A 0.32 kg motor controller rides in a tray on top of a drone's round carbon arm, and this piece must hold the tray to the arm from below. Take the tube's axis as datum: the tube is 45 mm in diameter, and the tray's flat ears lie 26 mm above the axis. They have holes for M4 screws 22 mm to each side along the tube and 34 mm to each side across it. The tube mustn't be drilled or dented to hold it. A hose runs underneath, so stay within 30 mm of the axis there. Expect constant rotor vibration, landings at 3 g, sun and spray. The need is 800 a year.

Landing at 3 g asks for only 0.32 × 9.81 × 3 = 9.4 N. What matters is a grip that vibration can't loosen and that spreads over a thin carbon wall. A U-shaped saddle, 60 mm long, cradles the lower half of the tube and rises to two flat ears.

The ears' top lies 25.5 mm above the axis, 0.5 mm short of the tray. The screws draw on that gap, so they load the tube and not just the two ears.

At 800 a year a mould pays, and glass-filled nylon is stiff enough even when damp, without corroding against carbon. The saddle's wall is 3 mm, so it reaches 25.5 mm below the axis and clears the hose. The ears are 4 mm thick where the screws bend them. The screws also pull open the corner under each ear, where it meets the saddle's side, and if it were sharp, vibration could start a crack there. So it has a radius of 1.5 mm, half the saddle's wall. The saddle's sides open by 3° and the outer edges by 1.5°, so the part leaves a plain two-part mould with no slides.

The model, in CadQuery:

```python
"""Controller strap."""

import math
import cadquery as cq

CLEAR = {3: 3.4, 4: 4.5, 5: 5.5, 6: 6.6}
TUBE_D = 45
TUBE_Z = 28
TRAY_Z = 54
TRAY_EAR_T = 4
STRAP_L = 60
STRAP_WALL = 3
STRAP_W = 80
STRAP_SCREWS = [(x, y) for x in (-22, 22) for y in (-34, 34)]
DRAFT, SPLIT = 1.5, 0.5
CORNER_R = 1.5  # under the ears, where the screws pull the corner open


def cos(a):
    return math.cos(math.radians(a))


def tan(a):
    return math.tan(math.radians(a))


def both_sides(half):
    """The corners of one side, and their mirror images."""
    return [*half, *[(-x, y) for x, y in half[::-1]]]


STRAP_TOP = TRAY_Z - TUBE_Z - SPLIT  # the gap that the screws draw on


def strap_hollow(r):
    corners = both_sides([(r / cos(3) - r * tan(3), -r), (r / cos(3) + 60 * tan(3), 60)])
    profile = cq.Sketch().polygon([*corners, corners[0]]).vertices("<Y").fillet(r - 0.01)
    return cq.Workplane("YZ").placeSketch(profile).extrude(STRAP_L, both=True)


ears = cq.Workplane("XY", origin=(0, 0, STRAP_TOP - TRAY_EAR_T)).box(
    2 * STRAP_L, 2 * STRAP_W, TRAY_EAR_T, centered=(True, True, False)
)
blank = (
    cq.Workplane("XY", origin=(0, 0, STRAP_TOP))
    .placeSketch(cq.Sketch().rect(STRAP_L, STRAP_W).vertices().fillet(5))
    .extrude(-60, taper=DRAFT)
)

under_ears = cq.selectors.BoxSelector(
    (-1, -STRAP_W / 2, STRAP_TOP - TRAY_EAR_T - 0.1),
    (1, STRAP_W / 2, STRAP_TOP - TRAY_EAR_T + 0.1),
)
strap = (
    strap_hollow(TUBE_D / 2 + STRAP_WALL)
    .union(ears)
    .edges(under_ears)
    .fillet(CORNER_R)
    .intersect(blank)
    .cut(strap_hollow(TUBE_D / 2))
    .copyWorkplane(cq.Workplane("XY", origin=(0, 0, STRAP_TOP)))
    .pushPoints(STRAP_SCREWS)
    .hole(CLEAR[4])
)

result = strap
```
